This is the core of a tripod lamp's frame: three wooden legs are pulled against it, 120 degrees apart. Take its axis and mid-height as datum.

Each leg head is 77 mm tall and has a cove of 24 mm radius that seats on the part. A level M6 bolt comes in through each head at mid-height, pulls with up to 740 N, and ends 13.6 mm from the axis. The bolts must be removable. Two flat steel rings, 4 mm thick, are to be fixed permanently round the outside, centred 10 mm above and below the datum. A flat steel plate closes each end, flush. A 10.3 mm lamp pipe carrying the wiring runs up the axis. Indoor use; we need 10,000 a year.

The coves fix the outside at 48 mm and the heads fix the length at 77 mm, so what remains is the wall and how the bolts hold. A tube leaves room for the pipe and needs only sawing to length. I choose S235 mild steel because the rings and end plates can be welded to it.

The wall is 7 mm, so each bolt gets 7 mm of M6 thread, more than its own diameter, without loose nuts inside a closed hub. The three holes go straight through the wall at mid-height. The bolt tips stand 3.4 mm into the 34 mm bore and stay 8 mm clear of the pipe.

The holes are drilled and tapped after welding, so that heat can't pull the threads out of place. The tube is then powder coated with the threads masked.

The part in CadQuery (millimetres):

```python
"""Hub tube."""

import cadquery as cq

LEG_ANGLES = (-90, 30, 150)
HEAD_H = 77
HUB_D = 48
HUB_WALL = 7
BOLT_D = 6

result = (
    cq.Workplane("XY")
    .cylinder(HEAD_H, HUB_D / 2)
    .faces(">Z")
    .workplane()
    .hole(HUB_D - 2 * HUB_WALL)
)

bolt = cq.Workplane("YZ").circle(BOLT_D / 2).extrude(HUB_D)
for a in LEG_ANGLES:
    result = result.cut(bolt.rotate((0, 0, 0), (0, 0, 1), a))
```
